- Steel bone inside the foam little finger of a prosthetic hand.
- Datum: knuckle axis. Positions are (forward, palmward), in mm.
- Turns on a 2.96 mm pin at the datum.
- A 7.94 mm steel tube at (11, 9) passes through and must be joined to it; it ties this finger to the other three.
- The finger's middle line bends at (34.5, 18) and its support should end near (46.5, 33). The foam there is 15 and 11 mm deep, and about 14 mm wide.
- A plastic lug stands 2.6 mm beyond the core's near face at the knuckle.
- Load: a knock of 60 N sideways at the end. The bag hangs on other fingers.
- Must bond into cast foam and resist damp.
- 1,000 needed a year.

A sideways knock bends a flat strip across its thin direction, so hardness matters more than outline. The weakest place, a neck 4.1 mm wide, lies just before the finger's bend, 27 mm from the end: 60 × 27 / (4.1 × 2.28² / 6) = 460 MPa. S355 would stay bent. 450 HB wear plate springs back, and it laser cuts as easily.

The 2.28 mm sheet fits beside the lug. The strip is 5.4 mm wide at the bend and 3 mm at the end, where little moment is left, and foam covers it all round.

The knuckle eye has a radius of 3.2 mm round a 3 mm hole. The tube's eye is larger, 6.3 mm, which leaves 2.2 mm of steel for the weld on the palm side of the 8.1 mm hole. On the back, the straight edge from the knuckle eye to the bend cuts this to 1.7 mm. The hole is 0.16 mm wider than the tube, so four cores can be threaded on and lined up first. The pin hole is reamed after welding, and zinc flake goes on last.

The part in FreeCAD (millimetres):

```python
"""Little core. The solid's origin is the knuckle axis; forward is -X and palmward is -Y.
The constants are in the whole hand's coordinates, whose z becomes the sketch's Y."""

import math
import FreeCAD as App
import Part
from FreeCAD import Vector


def polar(centre, radius, angle):
    return centre[0] + radius * math.cos(math.radians(angle)), centre[1] + radius * math.sin(math.radians(angle))


KNUCKLE = (-91.5, 24)
LINK_T = 2.28
PIN_D = 3
LITTLE = [(-83, 29.5, -83, -1, 21.8, 39, 7), (-94, 29, -94, -1, 21.8, 39, 6), (-104, 25, -101, 0.5, 22, 38.5, 3),
          (-117, 19, -112, 1, 22.5, 37.5, 2.5), (-130.5, 12, -122, -0.5, 22.5, 37, 2.4), (-137, 1.5, -128, -5, 22, 36, 2.3),
          (-143, -7, -133, -11.5, 21.5, 34.5, 2.2)]
CORE_BEND = 12
SHORT_CORE_W = (5.4, 3)  # ring and little finger
SHORT_EYE, TIE_EYE, SHORT_THROAT = 3.2, 6.3, (-112, -2, -12)
TIE = (-102.5, 15)
TIE_HOLE = 8.1


def offset_from(point, origin):
    return point[0] - origin[0], point[1] - origin[1]


def bearing(a, b):
    return math.degrees(math.atan2(b[1] - a[1], b[0] - a[0]))


def belt(wheels):
    """The face inside a belt laid anticlockwise round circles (x, y, radius); a negative radius is a hollow corner."""
    runs = []
    for a, b in zip(wheels, wheels[1:] + wheels[:1]):
        out = bearing(a, b) - math.degrees(math.acos((a[2] - b[2]) / math.dist(a[:2], b[:2])))
        runs.append((out, Vector(*polar(a, a[2], out), 0), Vector(*polar(b, b[2], out), 0)))
    edges = []
    for wheel, (before, _, start), (after, end, ahead) in zip(wheels, runs[-1:] + runs, runs):
        wrap = (after - before) % 360 - 360 * (wheel[2] < 0)
        middle = Vector(*polar(wheel, wheel[2], before + wrap / 2), 0)
        edges.append(Part.Arc(start, middle, end).toShape())
        edges.append(Part.LineSegment(end, ahead).toShape())
    return Part.Face(Part.Wire(edges))


def middle_of(row):
    return (row[0] + row[2]) / 2, (row[1] + row[3]) / 2


def bend_wheels(before, at, after, radius, half):
    """The outer and inner circle of a strip whose middle line turns left at a point."""
    heading = bearing(before, at)
    turn = (bearing(at, after) - heading) % 360
    centre = polar(at, radius / math.cos(math.radians(turn / 2)), heading + turn / 2 + 90)
    return (*centre, radius + half), (*centre, half - radius)


def core_outline():
    """A steel core: an eye at each of its pins, and a tapering strip along the finger's middle."""
    first, end = (tuple(round(v) for v in middle_of(LITTLE[k])) for k in (4, -1))
    outer, inner = bend_wheels(TIE, first, end, CORE_BEND, SHORT_CORE_W[0] / 2)
    return belt([(*KNUCKLE, SHORT_EYE), outer, (*end, SHORT_CORE_W[1] / 2), inner, SHORT_THROAT, (*TIE, TIE_EYE)])


core = core_outline().translated(Vector(-KNUCKLE[0], -KNUCKLE[1], 0)).extrude(Vector(0, 0, LINK_T))
core = core.cut(Part.makeCylinder(PIN_D / 2, LINK_T))
core = core.cut(Part.makeCylinder(TIE_HOLE / 2, LINK_T, Vector(*offset_from(TIE, KNUCKLE), 0)))

result = core
Part.show(result)
```
